A squeegee swings about an upright post behind the rear axle of a floor scrubber. This part ends the swing at ±30°, and keeps knocks from twisting the fin under the post.

- Datum: the swing axis; x across, y rearward.
- Rear axle: fixed, 30 mm across, centre at y −75. It is free to be touched from x 0 to 211 on both sides.
- Hinge bar: swings with the squeegee. It is 24 mm across and 100 mm long, with its centre at y 40, 10 mm below the axle's centre. Its last few millimetres at each end must stay free.
- Trailing arm: turns on the hinge bar's ends. It runs level to the rear at work, and swings up to lift the squeegee. Its ears stand 51.5 to 56.5 mm from the centre plane, with a radius of 17 mm about the bar's centre.
- Fin: 6 mm thick, on the centre plane, from y 18 rearward.
- The post ends 28 mm above the hinge bar's centre.
- Load: 147 N m about the swing axis.
- Wet floors; 600 a year.

The fixed axle is already there and strong, so it can serve as the stop for both directions. One flat plate with two wings reaches it.

The plate lies on the hinge bar, 12 mm above the bar's centre, and is welded to bar and fin. At 6 mm thick it ends 10 mm under the post. A 6.2 mm slot straddles the fin, and the 84 mm width leaves 8 mm of bar free at each end.

Each wing meets the axle 135 to 165 mm from the centre. Its edge is cut at 30°, so that it lies along the axle at full swing. At 150 mm the force is 147 / 0.15 = 0.98 kN; a stop at half that distance would see twice as much.

The wing bends in its own plane, where it is about 29 mm deep. The moment there is 87 N m, which gives about 100 MPa. S355 leaves room for harder knocks. The profile is laser-cut and needs no bend.

The part in build123d (millimetres):

```python
"""Swing stop. It lies on the hinge bar. At full swing a wing meets the rear axle, so that a knock on the bar doesn't twist the fin.

It is drawn where it sits in the machine: the swing axis is at x = 0, y = 935, and z is the height above the floor.
"""

import math
from build123d import *

Z = Vector(0, 0, 1)
AXLE_Y = 860
REAR_R = 115
WELD_GAP = 0.2
AXLE_D = 30
LUG_T = 6
SWING_Y = 935
SWING = 30
HINGE_AT, HINGE_BAR = Vector(0, 975, 105), (24, 50)
WING_X = (135, 165)  # where the swing stop's wings meet the rear axle


def outline(*corners):
    """A face through corners (u, v) or (u, v, radius)."""
    with BuildSketch(mode=Mode.PRIVATE) as shape:
        Polygon(*[c[:2] for c in corners], align=None)
        for c in corners:
            if len(c) > 2 and c[2]:
                fillet(shape.vertices().sort_by_distance(Vector(c[0], c[1], 0))[0], c[2])
    face = shape.sketch.face()
    return face if face.normal_at().Z > 0 else -face


def symmetric(*corners):
    """The outline whose right half has these corners."""
    return outline(*corners, *[(-c[0], *c[1:]) for c in corners[::-1] if c[0]])


def along_z(face, z0, z1, mode=Mode.ADD):
    extrude(Plane.XY.offset(z0) * face, z1 - z0, dir=Z, mode=mode)


FIN_FRONT = 18  # from the swing axis

z, (inner, outer) = HINGE_AT.Z + HINGE_BAR[0] / 2, WING_X
axle = AXLE_Y + math.sqrt((AXLE_D / 2) ** 2 - (z - REAR_R) ** 2) - SWING_Y
wing = [Vector(corner).rotate(Axis.Z, SWING) for corner in ((inner, axle), (outer, axle), (outer, axle + 22))]
half, back, fin = HINGE_BAR[1] - 8, HINGE_AT.Y - SWING_Y + 6, (LUG_T + WELD_GAP) / 2
with BuildPart() as stop:
    plan = symmetric((half, -20, 40), *[(p.X, p.Y, 5) for p in wing], (half + 26, FIN_FRONT + 2, 30), (half, FIN_FRONT + 2, 6), (half, back, 4), (fin, back), (fin, FIN_FRONT))
    along_z(plan.moved(Pos(0, SWING_Y)), z, z + LUG_T)

result = stop.part
```
